Please close the battery compartment in the floor of a robotic mower. The floor is flat, 64 mm above the ground, and faces grass, stones and the garden hose.

From the middle of the compartment: the opening is about 100 × 44 mm, and holes for 3.9 mm thread-forming screws are at (±60, ±17) and (0, ±30). A 3 mm closed-cell foam gasket, 136 × 73 mm with a window of 101 × 45 mm in its middle and 7 mm holes at the screws, lies between floor and cover and seals when pressed to 2 mm, no further.

The pack weighs 490 g. It ends in a foam pad 86 × 38 mm, 3 mm thick, which needs support 1.8 mm above the cover's inner face to hold the pack still. A pull tape 14 mm wide is folded under the pad's middle. In a parcel drop the pack may press with 100 N.

A returns desk opens it with a screwdriver. Quantity: 30,000 a year.

The gasket must be squeezed by a third whoever tightens the screws. Six collars, 2 mm high, therefore pass through its holes and stop on the floor, so the screws clamp plastic on plastic and the foam keeps its 2 mm.

The plate has the gasket's outline, 136 × 73 mm with 8 mm corners, and is 3 mm thick. No two neighbouring screws are more than 62 mm apart, which keeps it from bowing between them.

Two rectangular ribs, 1.8 mm high, carry the pad. They are rings and not solid blocks, so the outside does not sink. Between them is an 18 mm gap for the 14 mm tape. Whether they hold the pack in a drop is to be tested.

PP-GF30, injection moulded, suits wet grass. All features rise from one face, so the mould simply opens and shuts.

The model, in CadQuery:

```python
"""Battery cover, as fitted: z is the height above the ground, and the middle of the compartment lies at x = 0, y = -56."""

import cadquery as cq

WALL = 3
DRAFT, FINE = 1, 0.6  # degrees: on the plate's edge and the ribs, and on collars and in bores
CLEAR = 4.3
FLOOR_Z = 64
BAY_Y = -56
PACK = (96, 40, 70)
COVER, COVER_SCREWS, GASKET_T, SQUEEZE, PAD_RIB = (136, 73), [(60, 17), (0, 30), (-60, 17)], 3, 1 / 3, 1.8
COVER_R = 8
GASKET_HOLE = 7
PAD = (PACK[0] - 10, PACK[1] - 2, 3)
PACK_TAPE = (14, 0.5, 30)
COVER_Z = FLOOR_Z - GASKET_T * (1 - SQUEEZE)


def block(w, l, r, x, z0, z1, draft=DRAFT):
    """An oblong with rounded corners drawn from z0 to z1, narrowing on its way by the draft."""
    oblong = cq.Sketch().rect(w, l).vertices().fillet(r)
    return cq.Workplane("XY", origin=(x, BAY_Y, z0)).placeSketch(oblong).extrude(z1 - z0, taper=draft)


def cover_screws():
    return [(x, way * y) for x, y in COVER_SCREWS for way in (1, -1)]


top = COVER_Z
cover = block(*COVER, COVER_R, 0, top, top - WALL)

wide = (PAD[0] - PACK_TAPE[0]) / 2 - 2
rib_x = (PAD[0] - wide) / 2
for x in (rib_x, -rib_x):  # ribs that lift the pack's pad, on both sides of its pull tape
    rib = block(wide, PAD[1], 2, x, top - 1, top + PAD_RIB)
    rib = rib.cut(block(wide - 4, PAD[1] - 4, 1, x, top, top + 2, -DRAFT))
    cover = cover.union(rib)

# collars, on which the screws clamp
collars = (
    cq.Workplane("XY", origin=(0, BAY_Y, top - 1))
    .pushPoints(cover_screws())
    .circle((GASKET_HOLE - 0.2) / 2)
    .extrude(FLOOR_Z - top + 1, taper=FINE)
)
bores = (
    cq.Workplane("XY", origin=(0, BAY_Y, FLOOR_Z + 1))
    .pushPoints(cover_screws())
    .circle(CLEAR / 2)
    .extrude(top - WALL - 1 - (FLOOR_Z + 1), taper=FINE)
)
cover = cover.union(collars).cut(bores)

result = cover
```
